- Guides a carbon brush that earths a turning spindle through a bronze ring.
- Datum: the ring's axis; sizes count outward along a radius, in mm.
- The ring is 24.5 across and turns at 60 rpm, either way.
- Brush: 4 x 4 x 11, its back at 23.1 when new. It may wear by 5.5, and must not tilt or stick.
- Behind the brush are a spring and a brass terminal, 5.5 square and 0.6 thick. A threaded cap presses the terminal inward; it must come to rest at 30.1, in contact with the guide.
- Seat: an 8 mm reamed bore in a matt anodised aluminium housing, from 16.5 to about 28. Inside 16.5 lies an open room.
- The guide is part of the current's path and stays in place when the brush is changed.
- Cold, dry air with carbon dust.
- Ten a year.

The guide has to conduct, let carbon slide and stay put in aluminium. Brass C360 does all three, and it turns and broaches cleanly.

It is a plain round, 16 mm long, from 14.1 to 30.1. The outer end is the terminal's seat, so the cap clamps the terminal straight on the brass. The inner end reaches 2.4 into the open room and stops 1.8 short of the ring. It thus supports the brush close to the contact, and a fully worn brush, with its back at 17.6, still has 3.5 mm in the guide.

The outside is 8.04 for a press fit in the 8 mm bore, with a 0.5 chamfer on the end that goes in first. So the guide stays when the brush is drawn. The housing's anodic film insulates, so the bore must be reamed to size after anodising: the current needs brass on bare aluminium.

A square of 4.1 is broached right through, which gives the brush 0.1 of play. At its corners 1.1 mm of wall remains.

The model, in OpenSCAD:

```openscad
// Brush holder; z = 0 is its outer end, 30.1 from the ring's axis, and z counts inward to the ring.

$fn = 96;

PRESS = 0.04;
LEAD_IN = 0.5;
BRUSH_W = 4;
BRUSH_PLAY = 0.1;
HOLDER_D = 8;
HOLDER_L = 16;

eps = 0.01;

module brush_square(width) {
    square(width, center = true);
}

module holder() {
    d = HOLDER_D + PRESS;

    difference() {
        union() {
            cylinder(d = d, h = HOLDER_L - LEAD_IN);
            translate([0, 0, HOLDER_L - LEAD_IN])
                cylinder(d1 = d, d2 = d - 2 * LEAD_IN, h = LEAD_IN);
        }
        translate([0, 0, -eps])
            linear_extrude(HOLDER_L + 2 * eps)
                brush_square(BRUSH_W + BRUSH_PLAY);
    }
}

holder();
```
